A small motor drives each propeller of a toy quadcopter through this wheel, with a reduction of 6.2 to 1. The nylon pinion has 10 teeth of module 0.4, 20° pressure angle and a profile shift of 0.5; its axis is 14.6 mm away. Heights are down from the lower bronze bush's flange, 5 mm across: the pinion's teeth run from 3.8 to 6.6 mm, the deck's underside is at 4.0 mm with a 5.6 mm round recess above it, and the cover's floor is at 7.2 mm. The 2.0 mm knurled shaft ends at 5.9 mm. The wheel passes 6.6 mN·m at 5,900 rpm and presses up on the flange with 0.58 N, leaving 0.15 mm when centred. No lubricant, some dust; 400,000 a year.

Running dry against a nylon pinion and a bronze flange points to acetal, and 400,000 wheels a year to moulded teeth. The reduction gives 62 teeth. Unshifted, they suit the 14.6 mm centres, because the pinion's shift already adds 0.2 mm. Teeth are thinned by 0.07 mm for backlash.

The load is small: 6.6 / 12.4 = 0.53 N at the pitch circle, on teeth 1.6 mm wide. So the web is only 0.9 mm thick and has five 6.4 mm holes to save mass.

The hub is long, to keep the wheel square on the shaft. It reaches up through the recess to the flange and grips the knurl in a 1.96 mm bore. That bore is blind, so the shaft's end sets the hub's height. A gate in the middle of the closed end feeds the five spokes between the holes alike. The rim still won't be quite round: the melt meets in a weld line outside each hole, and shrinks a little differently there. At true centres the thinned teeth allow about 0.07 / (2 × tan 20°) = 0.1 mm of this before they bind, so the runout of the first mouldings must be measured.

The model, in CadQuery:

```python
"""Main gear. z points up; z = 0 lies 2 mm above the face of the bush's flange, from which the brief measures down."""

import math
import cadquery as cq

DRAFT = 1.0
LEAD_IN = 0.3
MODULE = 0.4
PRESSURE_ANGLE = 20
GEAR_THINNING = 0.07
GEAR_TEETH = 62
PRESS = 0.04  # interference between the hub's bore and the shaft's knurl
SHAFT_D = 2.0
SHAFT_Z = -7.9
BUSH_FLANGE_T = 0.5
LOWER_SEAT = -1.5
END_FLOAT = 0.15  # between hub and flange when centred; the gear is pressed home on the ground end of the shaft
GEAR_Z, GEAR_W, GEAR_WEB, GEAR_RIM_R, GEAR_HUB_D = -8.05, 1.6, 0.9, 10.8, 4.4
GEAR_HOLES, GEAR_HOLE_D, GEAR_HOLE_R = 5, 6.4, 7
GEAR_HUB_Z, GEAR_HUB_TOP = SHAFT_Z - 0.9, LOWER_SEAT - BUSH_FLANGE_T - END_FLOAT


def polar(r, angle):
    return r * math.cos(math.radians(angle)), r * math.sin(math.radians(angle))


def lean(height, angle=DRAFT):
    """What a drafted face gains over that height."""
    return abs(height) * math.tan(math.radians(angle))


def turned(profile):
    """The solid of revolution of a closed (radius, z) profile, about the z axis."""
    return cq.Workplane("XZ").polyline(profile).close().revolve(360, (0, 0), (0, 1))


def post(d, root, tip, draft=DRAFT, chamfered=0.0):
    """A drafted round post from z = root to z = tip, where it is d across."""
    back = math.copysign(chamfered, root - tip)
    end = [(d / 2, tip + back), (d / 2 - chamfered, tip)] if chamfered else [(d / 2, tip)]
    return turned([(0, root), (d / 2 + lean(tip - root, draft), root), *end, (0, tip)])


def bore(d, mouth, end, lead=LEAD_IN):
    """The room of a cored hole, d across, with a lead-in at its mouth."""
    return turned([(0, mouth), (d / 2 + lead, mouth), (d / 2, mouth + math.copysign(lead, end - mouth)), (d / 2, end), (0, end)])


def toothed(workplane, teeth, addendum, thinning):
    """The outline of an involute spur gear with a tooth on +x."""
    pitch = MODULE * teeth / 2
    base = pitch * math.cos(math.radians(PRESSURE_ANGLE))
    tip, root = pitch + MODULE * addendum, pitch - MODULE * 1.25
    middle = (root + tip) / 2
    thick = MODULE * math.pi / 2 - thinning

    def involute(r):
        a = math.acos(base / r)
        return math.tan(a) - a

    def half(r):
        return math.degrees(thick / (2 * pitch) + involute(pitch) - involute(r))

    outline = workplane.moveTo(*polar(root, -half(root)))
    for k in range(teeth):
        angle = 360 * k / teeth
        outline = (
            outline
            .threePointArc(polar(middle, angle - half(middle)), polar(tip, angle - half(tip)))
            .threePointArc(polar(tip, angle), polar(tip, angle + half(tip)))
            .threePointArc(polar(middle, angle + half(middle)), polar(root, angle + half(root)))
            .lineTo(*polar(root, angle + 360 / teeth - half(root)))
        )
    return outline.close()


def make_main_gear():
    web = GEAR_Z + (GEAR_W - GEAR_WEB) / 2
    return (
        toothed(cq.Workplane("XY", origin=(0, 0, GEAR_Z)), GEAR_TEETH, 1, GEAR_THINNING)
        .polarArray(GEAR_HOLE_R, 0, 360, GEAR_HOLES)
        .circle(GEAR_HOLE_D / 2)
        .extrude(GEAR_W)
        .cut(post(2 * GEAR_RIM_R, GEAR_Z, web, draft=10))
        .cut(post(2 * GEAR_RIM_R, GEAR_Z + GEAR_W, web + GEAR_WEB, draft=10))
        .union(post(GEAR_HUB_D, web, GEAR_HUB_TOP))
        .union(post(GEAR_HUB_D, web, GEAR_HUB_Z, chamfered=0.4))
        .cut(bore(SHAFT_D - PRESS, GEAR_HUB_TOP, SHAFT_Z))
    )


result = make_main_gear()
```
